A small copper vapour vessel is filled with 2 g of water and pumped out through this one opening, which must then stay sealed for good. Take the tube's axis where it leaves the vessel's wall as the datum. The wall has a 1.55 mm hole. Outside it lies a slot 4 mm wide that ends 10 mm from the wall. Beyond that, the only room is a bay 8 mm wide, from 1.05 to 2.65 mm above the axis, reaching 18 mm from the wall. Tools can reach the tube from above and below from 5 mm outward, before the slotted part is fitted. Later soldering at 160 °C puts 5 bar inside. The line uses 30,000 a year.

Soft copper can be brazed into the wall, squeezed shut and melted closed at its end, so one piece of capillary tube serves as port and seal. It is 1.5 mm across with a 0.25 mm wall; 5 bar gives a hoop stress of only about 1 MPa. The inner end reaches some 1.6 mm into the vessel, clear of the braze.

The tube stays round for 5 mm outside the wall, then tapers to a pinch 1.5 mm long. The jaws close it to 0.35 mm, which is 70% of its two walls. That crimps the tube shut but does not weld it: copper must be thinned by at least about half to weld cold, and here it is thinned by 30%. The jaws therefore stay shut until the end of the tail has been melted closed. The pinch is 2.6 mm wide and passes the 4 mm slot.

The lasting seal follows: the tail is pressed flat and its end melted into a 0.9 mm bead. The tail is then cranked up 1.85 mm, which puts the bead between 1.4 and 2.3 mm above the axis, inside the bay.

The model, in FreeCAD:

```python
"""Fill tube.

The origin is on the axis at the tube's inner end, 2.4 mm inside the outer face of the vessel's wall; z runs outward and -y is up.
"""

import math

import FreeCAD as App
import Part
from FreeCAD import Vector

SHEET = 0.8  # each of the vessel's two sheets
PAN_DEPTH = 2.9
TUBE_D = 1.5
TUBE_WALL = 0.25
TUBE_ROUND, TUBE_TAPER, PINCH_L, TUBE_TAIL, BEAD_D = 7.6, 1.2, 1.5, 5.5, 0.9
PINCH_W, PINCH_T = 2.6, 0.35  # squeezed to 70% of two walls, which crimps the tube shut but does not weld it
RIM_T = 2 * SHEET
TUBE_Z = -(RIM_T + SHEET + PAN_DEPTH) / 2
PINCH_END = TUBE_ROUND + TUBE_TAPER + PINCH_L
TAIL_RISE = -SHEET - TUBE_Z

# The charging head grips the tail, lets the water in and pumps the air out, and the tube is pinched shut while it is on.
# Then the tail is pressed flat, its end is welded to a bead, and it is cranked up into the bay, clear of the slotted part.
# The jaws stay shut until the bead has set
flat_w, bore = math.pi * (TUBE_D - TUBE_WALL) / 2 + TUBE_WALL, TUBE_D - 2 * TUBE_WALL
end = Vector(0, -TAIL_RISE, PINCH_END + TUBE_TAIL)

round_wire = Part.Wire(Part.makeCircle(TUBE_D / 2, Vector(0, 0, TUBE_ROUND)))
pinch_wire = Part.Wire(Part.Ellipse(Vector(0, 0, TUBE_ROUND + TUBE_TAPER), PINCH_W / 2, PINCH_T / 2).toShape())
taper = Part.makeLoft([round_wire, pinch_wire], True)
pinch = Part.Face(pinch_wire).extrude(Vector(0, 0, PINCH_L))

knee = PINCH_END + TUBE_WALL
bend_r = 2 * TUBE_WALL
bend_centre = Vector(0, -bend_r, knee - bend_r * math.tan(math.pi / 8))
bend_1 = [
    bend_centre + Vector(0, bend_r * math.cos(a), bend_r * math.sin(a))
    for a in (0, math.pi / 8, math.pi / 4)
]
# The second bend is the first one turned half round about the middle of the slope
bend_2 = [Vector(0, -TAIL_RISE, 2 * knee + TAIL_RISE) - p for p in reversed(bend_1)]
path = Part.Wire(
    [
        Part.LineSegment(Vector(0, 0, PINCH_END), bend_1[0]).toShape(),
        Part.Arc(*bend_1).toShape(),
        Part.LineSegment(bend_1[2], bend_2[0]).toShape(),
        Part.Arc(*bend_2).toShape(),
        Part.LineSegment(bend_2[2], end).toShape(),
    ]
)

x = flat_w / 2 - TUBE_WALL
a, b = Vector(-x, -TUBE_WALL, PINCH_END), Vector(x, -TUBE_WALL, PINCH_END)
c, d = Vector(x, TUBE_WALL, PINCH_END), Vector(-x, TUBE_WALL, PINCH_END)
slot = Part.Wire(
    [
        Part.LineSegment(a, b).toShape(),
        Part.Arc(b, Vector(flat_w / 2, 0, PINCH_END), c).toShape(),
        Part.LineSegment(c, d).toShape(),
        Part.Arc(d, Vector(-flat_w / 2, 0, PINCH_END), a).toShape(),
    ]
)
tail = path.makePipeShell([slot], True, False)
bead = Part.makeCylinder(BEAD_D / 2, PINCH_W, end - Vector(PINCH_W / 2, 0, 0), Vector(1, 0, 0))

cavity = Part.makeCylinder(bore / 2, TUBE_ROUND).fuse(
    Part.makeCone(bore / 2, 0, TUBE_TAPER, Vector(0, 0, TUBE_ROUND))
)

tube = (
    Part.makeCylinder(TUBE_D / 2, TUBE_ROUND)
    .fuse(taper)
    .fuse(pinch)
    .fuse(tail)
    .fuse(bead)
    .cut(cavity)
    .removeSplitter()
)

result = tube
Part.show(result)
```
